An ABS knob has to drive a 6 mm steel shaft with up to 500 N mm, and this insert in the knob's web joins the two. The shaft has two flats, 4.9 mm apart, which begin at a shoulder; measure from there. The web is 3 mm thick, starts at the shoulder and can be bored to suit. An M6 x 0.75 nut, 10 mm across its flats, clamps the insert against the shoulder. On one of the two knobs a wave washer, 6.4 to 12 mm across, also rubs on the inner face with 110 N. Gear journals of up to 6.1 mm turn in the web 10.8 mm from the axis. Each instrument has two knobs, which makes 40,000 inserts a year.

On flats only 3.5 mm wide and 3 mm long, 500 N mm acts as a couple of about 217 N with a 2.3 mm arm. The pressure peaks near 80 MPa. ABS yields at about half of that, while free-cutting steel carries it easily.

The insert is a 12 mm disc, 3 mm thick. The nut measures 11.5 mm over its corners and the washer 12 mm, so both bear wholly on steel. The edge stays 1.7 mm from the nearest gear journal.

It is turned from bar. The eye is broached to 4.95 x 6.05 mm with rounded corners, 0.05 mm over the shaft. Thirty knurled grooves key the rim into the plastic. There the torque is 500 / 6 = 83 N spread over 113 mm², under 1 MPa.

The part in build123d (millimetres):

```python
"""Knob hub. Takes the nut's clamp and the shaft's flats, so that neither bears on plastic. The shaft's shoulder is at z = 33, the nut's face at z = 36."""

from math import acos, sin, tan
from build123d import *

ADD = Mode.ADD
CUT = Mode.SUBTRACT
SHAFT_D = 6
SHAFT_FLATS = 4.9
HUB_D = 12
WEB_Z = (33, 36)


def outline(corners):
    """A face from corners (x, y) or (x, y, radius)."""
    if sum(a[0] * b[1] - b[0] * a[1] for a, b in zip(corners, corners[1:] + corners[:1])) < 0:
        corners = corners[::-1]
    marks = []
    for before, here, after in zip(corners[-1:] + corners[:-1], corners, corners[1:] + corners[:1]):
        at = Vector(here[:2])
        a, b = (Vector(before[:2]) - at).normalized(), (Vector(after[:2]) - at).normalized()
        r, half = here[2] if len(here) > 2 else 0, acos(a.dot(b)) / 2
        marks.append((at + a * r / tan(half), at + (a + b).normalized() * (r / sin(half) - r), at + b * r / tan(half)) if r else (at, None, at))
    edges = []
    for (start, middle, end), following in zip(marks, marks[1:] + marks[:1]):
        edges += [Edge.make_three_point_arc(start, middle, end)] if middle is not None else []
        edges.append(Edge.make_line(end, following[0]))
    return Face(Wire(edges))


def rectangle(x0, x1, y0, y1, r=0):
    return outline([(x0, y0, r), (x1, y0, r), (x1, y1, r), (x0, y1, r)])


def pad(face, start, end, draft=0, on=Plane.XY, mode=ADD):
    """Extrudes a face from one height to another; with draft it narrows toward the end."""
    way = (0, 0, abs(end - start))
    solids = [Solid.extrude_taper(f, way, draft) if draft else Solid.extrude(f, way) for f in face.faces()]
    add([(s if end > start else s.mirror(Plane.XY)).moved(on.location * Pos(0, 0, start)) for s in solids], mode=mode)


def revolved(profile):
    """Corners (diameter, height) or (diameter, height, radius), turned about z."""
    return Solid.revolve(outline([(d / 2, *rest) for d, *rest in profile]).moved(Plane.XZ.location), 360, Axis.Z)


def spin(profile, at=Location(), mode=ADD):
    add(revolved(profile).moved(at), mode=mode)


def around(solid, count, mode=CUT, step=None, first=0):
    add([solid.rotate(Axis.Z, first + k * (step or 360 / count)) for k in range(count)], mode=mode)


def turned(outside, inside=None, knurl=None):
    """A piece from its outer and inner profile, both from the top down; knurl: (diameter, from, to, lines)."""
    with BuildPart() as part:
        spin(outside + (inside[::-1] if inside else [(0, outside[-1][1]), (0, outside[0][1])]))
        if knurl:
            d, low, high, lines = knurl
            around(Solid.extrude(outline([(d / 2 - 0.25, 0), (d / 2 + 0.1, -0.35), (d / 2 + 0.1, 0.35)]), (0, 0, high - low)).moved(Pos(0, 0, low)), lines)
    return part.part


HUB, HUB_EYE = ([(HUB_D, z) for z in WEB_Z[::-1]], (HUB_D, *WEB_Z, 30)), (SHAFT_FLATS + 0.05, SHAFT_D + 0.05, 1.2)

wide, long, r = HUB_EYE
with BuildPart() as hub:
    add(turned(HUB[0], None, HUB[1]))
    pad(rectangle(-wide / 2, wide / 2, -long / 2, long / 2, r), *WEB_Z, mode=CUT)

result = hub.part
```
